A small camera drone needs a trim piece round its nose that hides the joint between the two body shells and shows two white lamps.

Datum: centre plane x = 0; y = 0 at the tip of the nose, positive toward the tail; z = 0 on the joint.

- The nose is 44.8 mm wide, bowed back 2.4 mm at its sides, with 6.5 mm corners.
- The upper shell has two notches, open at the joint, centred on x = ±14.5. They are 3.1 mm wide at the top and end at z = 3.15.
- The lamps sit behind the notches at z = 1.6, on a board whose face is at y = 6.5.
- A moulding scar up to 0.6 mm proud may stand on the upper shell within x = ±3, just above the joint.
- The arm hinges' blends start at y = 11 on each flank.
- The band is glued to the upper shell only, so that the shells still come apart.
- Only the two lamp spots may glow. The corners should look like headlamps.
- Light knocks, dry use. 100,000 a year.

The piece must carry light in two places and block it everywhere else. I mould it in clear polycarbonate, which also takes knocks, and paint it silver; the ends of its pegs and a spot before each stay masked.

Two 3 mm pegs at x = ±14.5 fill the notches. They locate the band and bring its clear material to within about 2.4 mm of the lamp board.

The back is cut to the faces of both shells, so the band lies flat across the joint. At the middle it stands about 1.8 mm off the nose. Round each corner it swells into a faceted lobe, about 3 mm off the flank, 4 mm thick at the corner itself and 8.9 mm high, which gives the headlamp look. The lobe tapers and ends at y = 10.1, short of the hinge's blend.

A 0.6 mm relief in the back clears the scar on the upper shell, and leaves the band about 1.1 mm thick there. The top and underside lean, so that the band leaves its mould. Two shallow dimples mark the front face.

CAD program (FreeCAD, mm):

```python
"""Nose band, in the aircraft's coordinates: the brief's datum lies at x = 0, y = -61.5, z = 41.2."""

import math
import FreeCAD as App
import Part
from FreeCAD import Vector

DRAFT = 1
PLAY = 0.2
FRONT_ARM_Z = 36
ARM_UP = 5
NOSE_Y, TAIL_Y, NOSE_BOW, TAIL_BOW = -61.5, 54, 2.4, 1.5
NOSE_W, TAIL_W, WAIST_Y = 22.4, 22.2, -4  # half widths
UPPER_WAIST, LOWER_WAIST = 24.8, 25.8
NOSE_R, TAIL_R, TAIL_FLARE = 6.5, 5, 3  # the tail's corners grow rounder as it draws in
UPPER_LEVELS = [(33, 0, 0, 0), (37, 0.07, 0.07, 0.25), (41, 0.15, 0.15, 0.9), (45, 0.35, 0.4, 2.2), (49, 1.3, 2.1, 4.4), (53, 3.5, 5.9, 7.2), (57, 6.4, 10.5, 10.2)]
FRONT_SEAM = FRONT_ARM_Z + ARM_UP + PLAY
LOBE_X, LOBE_Y, CREASE_Z = 15.5, -55.6, 42.9  # the fan's centre; the lobes are fullest abeam of it
NOSE_BAND = [(0, LOBE_Y, 0, 7.7, (0.15, 40.8), (0.2, 44.5), (0.6, 45.4)),
             (14, LOBE_Y, 0, 6.8, (0.15, 40.8), (0.2, 44.5), (0.6, 45.4)),
             (LOBE_X, LOBE_Y, 12, 7.8, (0.3, 39.9), (0.6, 44.6), (1.6, 45.8)),
             (LOBE_X, LOBE_Y, 38, 9.1, (0.5, 39.3), (1.2, 45.3), (2.9, 47.1)),
             (LOBE_X, LOBE_Y, 64, 9.7, (0.6, 39.1), (1.2, 45.7), (3.2, 47.7)),
             (LOBE_X, LOBE_Y, 90, 9.8, (0.5, 39), (1, 45.9), (3, 47.9)),
             (LOBE_X, -51.4, 90, 8.9, (0.4, 41.2), (0.5, 44.4), (1.9, 45.6))]
PINHOLES_X, PINHOLE_Z, PINHOLE_D = (0, 10), 44, 1.4
BAY_Z = 35.8
SHUT_OFF_LEAN = 4  # of a notch's sides, where the mould's halves meet
LAMP_X, LAMP_Z, LAMP_PEG_D, LAMP_PEG_Y = 14.5, 42.8, 3, -57.4  # the band's pegs lead the lamps' light out
GATE_ROOM = 0.6  # for the vestige of a gate, where a neighbour covers it
LOFT_DEGREE = 8


def lean(height, draft=DRAFT):
    return abs(height) * math.tan(math.radians(draft))


def peg(d, y0, y1, x, z, draft=DRAFT):
    """A boss or core pin of diameter d at y0 that narrows toward y1."""
    return Part.makeCone(d / 2, d / 2 - lean(y1 - y0, draft), y1 - y0, Vector(x, y0, z), Vector(0, 1, 0))


def pair(shape):
    """A feature of one side, and its mirror image."""
    return [shape, shape.mirror(Vector(0, 0, 0), Vector(1, 0, 0))]


def rounding(first, second, corner, radius):
    """Start, middle and end of the arc that rounds the corner between two circles, inside both."""
    c1, c2 = first.Center, second.Center
    r1, r2 = first.Radius - radius, second.Radius - radius
    span = c2 - c1
    d = span.Length
    along = span * (1 / d)
    across = Vector(-along.y, along.x, 0)
    a = (r1 ** 2 - r2 ** 2 + d ** 2) / (2 * d)
    h = math.sqrt(r1 ** 2 - a ** 2)
    centre = min((c1 + along * a + across * s for s in (h, -h)), key=lambda p: (p - corner).Length)
    start = centre + (centre - c1) * (radius / r1)
    end = centre + (centre - c2) * (radius / r2)
    way = start + end - centre * 2
    return start, centre + way * (radius / way.Length), end


def plan(waist, z, side=0, nose=0, tail=0):
    def flip(v):
        return Vector(-v.x, v.y, v.z)

    front = Vector(NOSE_W - side, NOSE_Y + NOSE_BOW + nose, z)
    rear = Vector(TAIL_W - side, TAIL_Y - TAIL_BOW - tail, z)
    nose_tip, tail_tip = Vector(0, NOSE_Y + nose, z), Vector(0, TAIL_Y - tail, z)
    abeam = Vector(waist - side, WAIST_Y, z)
    nose_circle = Part.Circle(flip(front), nose_tip, front)
    side_circle = Part.Circle(front, abeam, rear)
    tail_circle = Part.Circle(rear, tail_tip, flip(rear))
    nose_r = NOSE_R - min(side, nose, 2)
    tail_r = max(min(TAIL_R + TAIL_FLARE * (tail - side), 13) - min(side, tail), 3)
    n0, n1, n2 = rounding(nose_circle, side_circle, front, nose_r)
    t0, t1, t2 = rounding(side_circle, tail_circle, rear, tail_r)
    arcs = [(flip(n0), nose_tip, n0),
            (n0, n1, n2),
            (n2, abeam, t0),
            (t0, t1, t2),
            (t2, tail_tip, flip(t2)),
            (flip(t2), flip(t1), flip(t0)),
            (flip(t0), flip(abeam), flip(n2)),
            (flip(n2), flip(n1), flip(n0))]
    return Part.Wire([Part.Arc(*points).toShape() for points in arcs])


def band_seat(foot=BAY_Z):
    """The faces of the two shells that the nose band lies on."""
    lower = Part.makeLoft([plan(LOWER_WAIST, z, -0.02, -0.02) for z in (foot, FRONT_SEAM + 0.1)], True, True)
    upper = Part.makeLoft([plan(UPPER_WAIST, *level) for level in UPPER_LEVELS], True, False, False, LOFT_DEGREE)
    return [lower, upper]


def band_section(x, y, heading, reach, low, shoulder, top):
    """It starts inside the hull, and its underside and top are drafted."""
    angle = math.radians(heading)
    face = [(reach - back, z) for back, z in (low, (0, CREASE_Z), shoulder, top)]
    corners = [(1, low[1] - lean(reach)), *face, (1, top[1] + lean(reach))]
    points = [Vector(x + out * math.sin(angle), y - out * math.cos(angle), z) for out, z in corners]
    return Part.makePolygon(points + points[:1])


def band_relief():
    """In the band's back, over the upper shell's gate."""
    y0, y1 = NOSE_Y + 1, NOSE_Y - GATE_ROOM
    wires = []
    for y, inset in ((y0, 0), (y1, lean(y1 - y0, SHUT_OFF_LEAN))):
        x, z0, z1 = 3 - inset, FRONT_SEAM - 1 + inset, CREASE_Z - inset
        wires.append(Part.makePolygon([Vector(-x, y, z0), Vector(x, y, z0), Vector(x, y, z1), Vector(-x, y, z1), Vector(-x, y, z0)]))
    return Part.makeLoft(wires, True, True)


middle, *lobe = NOSE_BAND
band = Part.makeLoft([band_section(-lobe[0][0], *lobe[0][1:]), band_section(*middle), band_section(*lobe[0])], True, False, False, LOFT_DEGREE)
band = band.fuse(pair(Part.makeLoft([band_section(*row) for row in lobe], True, True))).removeSplitter()
for seat in band_seat():
    band = band.cut(seat)
band = band.cut(band_relief())
band = band.fuse(pair(peg(LAMP_PEG_D, NOSE_Y + 0.3, LAMP_PEG_Y, LAMP_X, LAMP_Z))).removeSplitter()
for x in PINHOLES_X:
    face = LOBE_Y - middle[3] + NOSE_BOW * (x / NOSE_W) ** 2
    band = band.cut(peg(PINHOLE_D + 0.4, face - 0.5, face + 0.6, x, PINHOLE_Z, 20))

result = band
Part.show(result)
```
